We need the mounting that carries an earth bar's four insulating posts on an indoor wall, 3,000 a year.

Measure from the left end, on the centre line. The posts stand at 15, 85, 140 and 315 mm, on flat feet 25 mm across. An M10 × 16 screw holds each from below. Its head and washers take 10.6 mm below the face they press on, and it must enter the post by 8 to 12 mm. Nothing may touch the wall.

The copper above is 50 mm wide, centred, and runs the full length. No. 12 wall screws (5.5 mm shank) go in one straight row and must be reachable with the copper in place.

A cable can pull with 500 N, either way across the bar, 50.4 mm above the post feet. Stay within 400 mm long, 120 mm wide and 26 mm high.

The post screws need 10.6 mm of room below their seat, so I raise the seat on a top-hat section. With 2.5 mm sheet and a 15 mm crown, 1.9 mm stays free above the wall, and the screws enter the posts by 16 − 4.2 − 2.5 = 9.3 mm.

It is laser-cut from galvanised DX51D and bent four times on the brake, all to a 2.5 mm inside radius. About 1 km of section a year would not pay for rolling tools.

Six 6.5 mm wall holes at 60 mm pitch sit in one flange, 36 mm from the centre line and so 11 mm outside the copper. That flange is 30 mm wide, leaving a 19 mm heel behind the screws; the other is 20 mm.

A pull toward the heel is the hard case: 500 × 65.4/19 = 1,720 N shared by six screws. The flange may come near yield by an end post, so this needs a test.

CAD program (CadQuery, mm):

```python
"""Base. Top hat; the crown keeps the screw heads off the wall."""

import cadquery as cq

HOLE_D = 11  # ISO 273 medium clearance
WAYS = 4
PITCH = 35  # for lug palms up to 34 wide, 150 mm2
END_MARGIN = 15
GAP = 25
ELECTRODE_HOLES = [END_MARGIN + i * PITCH for i in range(3)]
MAIN_HOLES = [END_MARGIN + i * PITCH for i in range(WAYS + 2)]
ELECTRODE_L = ELECTRODE_HOLES[-1] + END_MARGIN
MAIN_L = MAIN_HOLES[-1] + END_MARGIN
LINK_SPAN = GAP + 2 * END_MARGIN
BASE_L = ELECTRODE_L + GAP + MAIN_L
BASE_H, CROWN_W, FRONT_FLANGE = 15, 50, 20
REAR_FLANGE = 30  # its heel behind the wall screws takes the cables' prying
BASE_T, BEND_R, BASE_CORNER_R = 2.5, 2.5, 1  # gauge for 500 N of cable pull on one fixed flange
WALL_HOLES, WALL_HOLE_D = 6, 6.5  # for No. 12 wall screws
WALL_HOLE_PITCH, WALL_HOLE_EDGE = 60, 19  # along the rear flange
WALL_HOLE_Y = CROWN_W / 2 + REAR_FLANGE - WALL_HOLE_EDGE
WALL_HOLE_XS = [BASE_L / 2 + (i - (WALL_HOLES - 1) / 2) * WALL_HOLE_PITCH for i in range(WALL_HOLES)]
PIVOT_X = ELECTRODE_HOLES[-1]
LATCH_X = PIVOT_X + LINK_SPAN
END_XS = [END_MARGIN, BASE_L - END_MARGIN]
LINK_XS = [PIVOT_X, LATCH_X]
POST_XS = sorted(END_XS + LINK_XS)

web_y = CROWN_W / 2
toe_y = web_y + FRONT_FLANGE
outer_r = BEND_R + BASE_T

# Half of the top hat section, mirrored to the front
base = (
    cq.Workplane("YZ")
    .moveTo(0, BASE_H)
    .lineTo(web_y - outer_r, BASE_H)
    .tangentArcPoint((outer_r, -outer_r))
    .lineTo(web_y, BASE_T + BEND_R)
    .tangentArcPoint((BEND_R, -BEND_R))
    .lineTo(toe_y, BASE_T)
    .lineTo(toe_y, 0)
    .lineTo(web_y - BASE_T + outer_r, 0)
    .tangentArcPoint((-outer_r, outer_r))
    .lineTo(web_y - BASE_T, BASE_H - BASE_T - BEND_R)
    .tangentArcPoint((-BEND_R, BEND_R))
    .lineTo(0, BASE_H - BASE_T)
    .close()
    .extrude(BASE_L)
    .mirror("XZ", union=True)
)

# Wider rear flange
heel = cq.Workplane("XY", origin=(0, toe_y, 0)).box(
    BASE_L, REAR_FLANGE - FRONT_FLANGE, BASE_T, centered=False
)
base = base.union(heel).edges("|Z and (<Y or >Y)").fillet(BASE_CORNER_R)

# Post holes in the crown, wall screw holes in the rear flange
base = (
    base.copyWorkplane(cq.Workplane("XY", origin=(0, 0, BASE_H)))
    .pushPoints([(x, 0) for x in POST_XS])
    .hole(HOLE_D)
    .copyWorkplane(cq.Workplane("XY", origin=(0, 0, BASE_T)))
    .pushPoints([(x, WALL_HOLE_Y) for x in WALL_HOLE_XS])
    .hole(WALL_HOLE_D)
)

result = base
```
